Two cables enter a servo motor's cover side by side: one for power, 11 to 15 mm thick, and one for signals, 6 mm. Their plugs are fitted at the harness bench, so the piece that holds the cables stays on the harness and closes the window after the plugs have gone through.

Datum is the window's middle. The window is 44 x 30 mm, its long way along x. The cover has M4 threads at x ±26, y ±15, and its milled pad measures at least 62.5 x 40.5 mm. A soft gasket lies between.

The power gland has an M25 x 1.5 thread and must sit at x -11; the signal gland has M12 x 1.5 and sits at x 16, both at y 0. Their threads are 7 mm long. Expect tugs on the cables, dust and oil mist. Quantity: 4,000 a year.

The thickness comes from the glands. Their threads are 7 mm long, so an 8 mm plate takes them whole and needs no nuts behind, where the plugs want the room. It is also stiff enough to press the gasket evenly between four screws.

The outline is 62 x 40 mm with 5 mm corners, just inside the pad. That leaves 7.5 mm of metal outside the M25 thread and 8.5 mm between the two threads.

Aluminium 6061-T6 is cut by laser to the outline. The 4.5 mm screw holes and both gland threads are then drilled and tapped in a jig, which keeps the glands in line with the plugs. At this size the plates can be tumbled to break their edges, and they are painted.

The part in OpenSCAD (millimetres):

```openscad
// Entry plate.

$fn = 96;

CLEAR = 4.5;  // M4
POWER_GLAND = 25;
SIGNAL_GLAND = 12;
POWER_SIDE = -11;
SIGNAL_SIDE = 16;
ENTRY_SIZE = [62, 40, 8];
ENTRY_CORNER = 5;
ENTRY_BOLTS = grid(52, 30);
eps = 0.5;

function grid(w, h) = [for (a = [-1, 1], b = [-1, 1]) [a * w / 2, b * h / 2]];

module oblong(w, h, radius) {
    offset(r = radius)
        square([w - 2 * radius, h - 2 * radius], center = true);
}

module hole(at, d) {
    translate([at[0], at[1], -eps])
        cylinder(d = d, h = ENTRY_SIZE[2] + 2 * eps);
}

difference() {
    linear_extrude(ENTRY_SIZE[2])
        oblong(ENTRY_SIZE[0], ENTRY_SIZE[1], ENTRY_CORNER);

    for (p = ENTRY_BOLTS)
        hole(p, CLEAR);

    hole([POWER_SIDE, 0], POWER_GLAND);
    hole([SIGNAL_SIDE, 0], SIGNAL_GLAND);
}
```
